A crib's height is held by one cross pin in each telescopic column. Take the column's middle plane as zero, front being the side away from the child.

The outer tube's walls lie from 15.4 to 17 mm, front and back. The back one has a 5.3 mm hole. At the front a push button fills a larger hole, grips the last 4 mm of your pin from 15.1 mm forward, and passes its load to the wall. The inner tube's front wall lies from 8.8 to 10.5 mm. It has an 8 mm slot with notches: a seat 17 mm wide and 2.5 mm high above a gate 22 mm wide and 7 mm high. Its back wall, as far behind zero, has the same 8 mm slot without notches.

The tube hangs on the pin by the seat's upper edge with up to 320 N, and the button must then be blocked. After a 4.5 mm lift, a 4.6 mm push must free the tube to slide. A 7 x 16 mm spring at the back returns the pin. Cloth hangs 23 mm behind zero. Yearly need: 100,000.

Three widths do the work. A 16 mm saddle carries the tube's wall. In front of it a lip, 21 mm wide and 1.7 mm thick, cannot pass the 17 mm seat but passes the 22 mm gate once the tube is lifted. Ahead of the lip a 7.5 mm neck fits the slot, so with the button in, the tube slides past. The lip then stands 0.7 mm behind the wall.

All this is 5 mm high, so the gate clears it. Die-cast zinc gives the stepped shape in one shot with a flat parting. Behind the saddle only a 4.8 mm round tail remains, which also carries the spring. That is the weakest place: the back wall takes 65 N, and 65 x 16.8 / 10.9 = 100 MPa, about half of what casting zinc bears before it yields.

The tail is spun over behind the column into a smooth 8 mm head. It stops the pin's return, and pressed in it stays just short of the cloth.

The model, in CadQuery:

```python
"""Height pin."""

from math import radians, tan
import cadquery as cq

DRAFT = 1
SLOPE = tan(radians(DRAFT))
GAP = 0.5
SPRING_L = 16
OUTER = (80, 34, 6)
OUTER_WALL = 1.6
INNER = (72, 21, 3.5)
PUSH = 4.6
SLOT_W = 8
NOTCH_R = 2
PIN_T = 5
PIN_D = 4.8
PIN_GRIP = 4
PIN_HEAD = (8, 1.2)
NECK_W, SADDLE_W, LIP_W, LIP_L = SLOT_W - GAP, 16, 21, 1.7
PIN_SEAT = OUTER[1] / 2 - OUTER_WALL
BUTTON_BACK = -INNER[1] / 2 - PUSH


def drafted(w, h, r):
    """A rounded section for a mould that parts on its x axis."""
    x = w / 2 - h / 2 * SLOPE
    points = [(w / 2, 0), (x, h / 2), (-x, h / 2), (-w / 2, 0), (-x, -h / 2), (x, -h / 2)]
    return cq.Sketch().polygon(points + points[:1]).vertices(">Y or <Y").fillet(r).reset()


headed = True

lip = -INNER[1] / 2 - GAP
pin = (
    cq.Workplane("XY", origin=(0, 0, lip))
    .placeSketch(drafted(LIP_W, PIN_T, NOTCH_R - GAP))
    .extrude(-LIP_L)
    .faces("<Z")
    .edges()
    .chamfer(GAP)
)
for width, z0, z1 in ((NECK_W, BUTTON_BACK, lip), (SADDLE_W, lip, PIN_SEAT - SPRING_L)):
    pin = pin.union(
        cq.Workplane("XY", origin=(0, 0, z0))
        .placeSketch(drafted(width, PIN_T, NOTCH_R - GAP))
        .extrude(z1 - z0)
    )
pin = pin.union(
    cq.Workplane("XY", origin=(0, 0, BUTTON_BACK - PIN_GRIP))
    .circle(PIN_D / 2)
    .extrude(OUTER[1] / 2 - BUTTON_BACK + PIN_GRIP)
)
end = cq.Workplane("XY", origin=(0, 0, OUTER[1] / 2))
if headed:
    end = end.circle(PIN_HEAD[0] / 2).extrude(PIN_HEAD[1]).faces(">Z").edges().fillet(1)
else:
    end = end.circle(PIN_D / 2).extrude(3.1)

result = pin.union(end)
```
